Inside the disc of a 6 inch butterfly valve, this part takes hold of the stem and carries 17.7 kN of water pressure and 55 N m of torque to it. Counted from the pipe's axis, the stem has four flats 22 mm apart from 70 mm below to 62 mm above, and above them is round, 24.9 mm thick; below them it runs on out of the disc as a round foot, 21.8 mm thick. It is pushed in from above. Glass-filled polypropylene will be moulded round the part and must fuse to it, with about 3 mm of cover and no thick lumps, to give a disc 152.6 mm across with a 48 mm tube along the stem, 144 mm long, a 9 mm web, and three 9 mm cross ribs at 0 and ±32 mm. The yearly quantity is 8,000.

Fusing asks for the same 30% glass-filled polypropylene as the cover. I injection mould a 28 mm square tube with a 22.1 mm square bore, which leaves walls of about 3 mm. The bore is moulded with two core pulls, and a broach takes out their draft so that the stem bears along its whole length.

The top 12 mm opens into a round mouth of 25.1 mm for the stem's round part, with a cone below it that guides the stem's end into the square. The mouth leaves only 1.2 to 1.5 mm in the middle of each of the tube's walls, until the cover is moulded round them.

Round the tube stand fins 3.5 mm thick, out to 21 mm radius, with gaps of 4.5 to 5.5 mm. They fill the 48 mm tube without a thick lump in either shot. A 3 mm plate of 69 mm radius and three 3.5 mm ribs do the same for the web and the cross ribs. Eight 5 mm holes in the plate let the cover join through it.

CAD program (CadQuery, mm):

```python
"""Disc core."""

from math import cos, radians, sin, tan
import cadquery as cq

DRAFT, RIB_DRAFT = 1, 0.6
MOULDED_FIT = 0.2
RUN_FIT = 0.1
NECK_BORE = 25
LEAD_L, LEAD_ANGLE = 2, 20  # for the mouth's cone, which leads the stem in: a third of its length, and its slope
BORE_R = 75
PAD_Z = 71
DISC_RIM = 14
DISC_WEB = 9
FIELD_R = 59
TUBE_R = 24
DISC_RIB, DISC_RIB_PITCH, DISC_RIB_X, DISC_RIB_CROWN = 9, 32, 10, 1.5
RIM_SQUEEZE, HUB_SQUEEZE = 1.3, 1  # the core holds the shell near the mould's size; shrinkage takes 0.3 off the rim
SHELL = 3
CORE_R = 69
CORE_AF = 28
CORE_RIB = 3.5
DRIVE_CORNER = 3
FIN_Z = (8, 16, 24, DISC_RIB_PITCH, 41, 50, 59, 67)
KEY_D, KEY_R, KEY_ANGLES = 5, 52, (18, 55)  # holes that tie the shell's two sides together
DISC_R, DISC_Z = BORE_R + RIM_SQUEEZE, PAD_Z + HUB_SQUEEZE
STEM_D = NECK_BORE - RUN_FIT
DRIVE_AF = 22
DRIVE_Z1 = 62


def polar(r, angle):
    return r * cos(radians(angle)), r * sin(radians(angle))


def lean(height, angle=DRAFT):
    return height * tan(radians(angle))


def disc_ribs(width, shell=0):
    """Three cross ribs that fall from the tube to the rim."""
    root = (TUBE_R ** 2 - DISC_RIB_X ** 2) ** 0.5 - 0.5 - shell
    tip = DISC_RIM / 2 - 1 - shell
    field_r = FIELD_R + 1.5
    field = cq.Solid.makeCone(
        field_r, field_r - lean(TUBE_R, RIB_DRAFT), TUBE_R, cq.Vector(0, 0, 0), cq.Vector(0, -1, 0)
    )
    ribs = cq.Workplane()
    for z in (-DISC_RIB_PITCH, 0, DISC_RIB_PITCH):
        end = ((FIELD_R + 2) ** 2 - max(abs(z) - DISC_RIB / 2, 0) ** 2) ** 0.5
        crown = (
            cq.Workplane("XY")
            .moveTo(end, tip)
            .sagittaArc((DISC_RIB_X, root), -DISC_RIB_CROWN)
            .lineTo(-DISC_RIB_X, root)
            .sagittaArc((-end, tip), -DISC_RIB_CROWN)
            .lineTo(-end, -tip)
            .sagittaArc((-DISC_RIB_X, -root), -DISC_RIB_CROWN)
            .lineTo(DISC_RIB_X, -root)
            .sagittaArc((end, -tip), -DISC_RIB_CROWN)
            .close()
            .extrude(DISC_R, both=True)
        )
        bar = (
            cq.Workplane("XZ")
            .center(0, z)
            .rect(2 * DISC_R, width)
            .extrude(TUBE_R, taper=RIB_DRAFT)
            .intersect(cq.Workplane(obj=field))
            .mirror("XZ", union=True)
            .intersect(crown)
        )
        ribs.add(bar.vals())
    return ribs.combine()


def disc_mouth():
    """A round mouth in the upper hub takes the end of the stem's flats, and its cone leads the stem in"""
    r, low, cone = (STEM_D + MOULDED_FIT) / 2, DRIVE_Z1 - LEAD_L, 3 * LEAD_L
    return (
        cq.Workplane("XZ")
        .polyline([
            (0, DISC_Z),
            (0, low - cone),
            (r - lean(cone, LEAD_ANGLE), low - cone),
            (r, low),
            (r + lean(DISC_Z - low), DISC_Z),
        ])
        .close()
        .revolve(360, (0, 0, 0), (0, 1, 0))
    )


def disc_core_form():
    """A square tube with fins, a plate and three ribs"""
    fins = (
        cq.Workplane("XZ")
        .pushPoints([(0, 0)] + [(0, side * z) for z in FIN_Z for side in (-1, 1)])
        .rect(2 * TUBE_R, CORE_RIB)
        .extrude(TUBE_R, taper=RIB_DRAFT)
        .intersect(cq.Workplane("XY").cylinder(2 * DISC_R, TUBE_R - SHELL))
    )
    tube = cq.Workplane("XZ").rect(CORE_AF, 2 * DISC_R).extrude(CORE_AF / 2, taper=RIB_DRAFT)
    plate = (
        cq.Workplane("XZ")
        .circle(CORE_R)
        .pushPoints([polar(KEY_R, turn + side * a) for a in KEY_ANGLES for side in (-1, 1) for turn in (0, 180)])
        .circle(KEY_D / 2)
        .extrude(DISC_WEB / 2 - SHELL)
    )
    return (
        tube.union(fins)
        .union(plate)
        .mirror("XZ", union=True)
        .union(disc_ribs(CORE_RIB, SHELL))
        .intersect(cq.Workplane("XY").box(3 * DISC_R, 3 * TUBE_R, 2 * DISC_Z))
    )


drive = (
    cq.Workplane("XY")
    .box(DRIVE_AF + RUN_FIT, DRIVE_AF + RUN_FIT, 2 * DISC_Z)
    .edges("|Z")
    .fillet(DRIVE_CORNER)
)

result = disc_core_form().cut(disc_mouth()).cut(drive)
```
